- In a brake motor with a conical rotor, this piece limits how far the magnetic field draws the rotor into the stator.
- Sits loose on a 34.9 mm shaft, inside a coil spring of 42 mm inner diameter.
- With the brake on, 52 mm separate the rotor's face from the thrust bearing's ring. The rotor must travel 1.5 mm and then stop against that ring.
- The rotor's face begins at 36 mm diameter, the ring's at 35 mm.
- Air gap with the brake on: 0.7 mm. The rotor's radius grows 16 mm over 84 mm of length.
- Push on the piece: 770 N of magnetic pull less 580 N of spring, at every start.
- Turns with the shaft at 1,380 rpm.
- 160 a year.

Only the length does precise work: 52 − 1.5 = 50.5 mm. After 1.5 mm of travel the cone has closed the air gap by 1.5 × 16/84 = 0.29 mm, and 0.41 mm is left. Without a stop the rotor would touch the stator after 3.7 mm.

A plain sleeve fits the room there is. The 35 mm bore slides on the shaft, and the 41 mm outside leaves the spring 0.5 mm all round. The steady push of 190 N is about 0.5 MPa over its section, so the wall is sized by the room and not by strength. I choose C45 because the ends take a knock at every start and must not shorten. It is turned from tube in two set-ups, one for each face, with 0.5 mm chamfers.

The part in CadQuery (millimetres):

```python
"""Rotor stop. Inside the spring; it meets the thrust bearing when the brake is off, and so keeps the air gap"""

import cadquery as cq

CORE_Z = (42, 126)
THRUST_Z = -22
BRAKE_SPRING = dict(wire=6, outer=54, active_coils=4, free_length=70, fitted_length=CORE_Z[0] - THRUST_Z - 12)  # 540 N hold 66 N m, 2.4 times the load
BRAKE_STROKE = 1.5  # the field draws the rotor so far into the stator

bore = 35
d = 41
length = BRAKE_SPRING["fitted_length"] - BRAKE_STROKE
lead = 0.5

result = (
    cq.Workplane("XY")
    .circle(d / 2)
    .circle(bore / 2)
    .extrude(length)
    .edges("%CIRCLE")
    .chamfer(lead)
)
```
